- Carries a curved sensor board on the coil ends of a motor. Heights count from the top of the coils, radii from the axle, angles from the board's middle.
- Wires between coils rise to 2.8 mm inside radius 45.8; the board must clear them.
- Three sensors send up three legs each, 1.27 apart, at radius 51 and angles -40°, 0° and 40°. Below a height of 2 mm the legs lean outward, to radius 52.6 at the top of the coils.
- A thermistor's two legs stand at 13.3°, one behind the other at radius 47.4 and 48.6.
- Board: radius 39 to 53, 94° long.
- During assembly a ring of magnets with a 109 mm bore passes over everything.
- It sits on enamelled wire, at up to about 117 °C. It carries only the board's weight.
- 3,000 a year.

The board needs a firm, insulating seat that the legs can pass. A 3 mm strip of phenolic laminate lifts it 0.2 mm clear of the highest wire.

The strip runs from radius 46.2, outside those wires, to 52.4, inside the magnets. It is 74° long, so it ends before the two outer sensors and needs a notch only for the middle one. That notch opens outward and leaves 3.5 mm of strip. A second opens inward for the thermistor and leaves 2.7 mm. Both are 4.6 mm wide; three legs at 1.27 mm span about 3.

The strip drops over the standing legs from above. As the notches are open, the whole outline is one routed cut with a 2 mm bit, without a die. The bit rounds the notches' inner corners to 1 mm, clear of the legs. A laser would char the edges, and char conducts.

CAD program (FreeCAD, mm):

```python
"""Board spacer."""

import FreeCAD as App
import Part
from FreeCAD import Vector

SLOTS = 27
SLOT_ANGLE = 360 / SLOTS
SPACER_RADII, SPACER_ARC, SPACER_T = (46.2, 52.4), 74, 3  # carries the board on the coil ends, clear of the wires between coils
NOTCH_W, NOTCH_R = 4.6, 49.7  # for the legs of the middle sensor and of the thermistor


def spun(angle, x, y=0, z=0):
    """The point (x, y, z) turned about the axle."""
    return App.Rotation(Vector(0, 0, 1), angle).multVec(Vector(x, y, z))


def sector(inner, outer, arc):
    start, end = -arc / 2, arc / 2
    return Part.Face(Part.Wire([
        Part.LineSegment(spun(start, inner), spun(start, outer)).toShape(),
        Part.Arc(spun(start, outer), spun(0, outer), spun(end, outer)).toShape(),
        Part.LineSegment(spun(end, outer), spun(end, inner)).toShape(),
        Part.Arc(spun(end, inner), spun(0, inner), spun(start, inner)).toShape(),
    ]))


spacer = sector(*SPACER_RADII, SPACER_ARC).extrude(Vector(0, 0, SPACER_T))
for angle, x in ((0, NOTCH_R), (SLOT_ANGLE, NOTCH_R - NOTCH_W)):
    notch = Part.makeBox(NOTCH_W, NOTCH_W, SPACER_T, Vector(x, -NOTCH_W / 2, 0))
    spacer = spacer.cut(notch.rotated(Vector(0, 0, 0), Vector(0, 0, 1), angle))

result = spacer
Part.show(result)
```
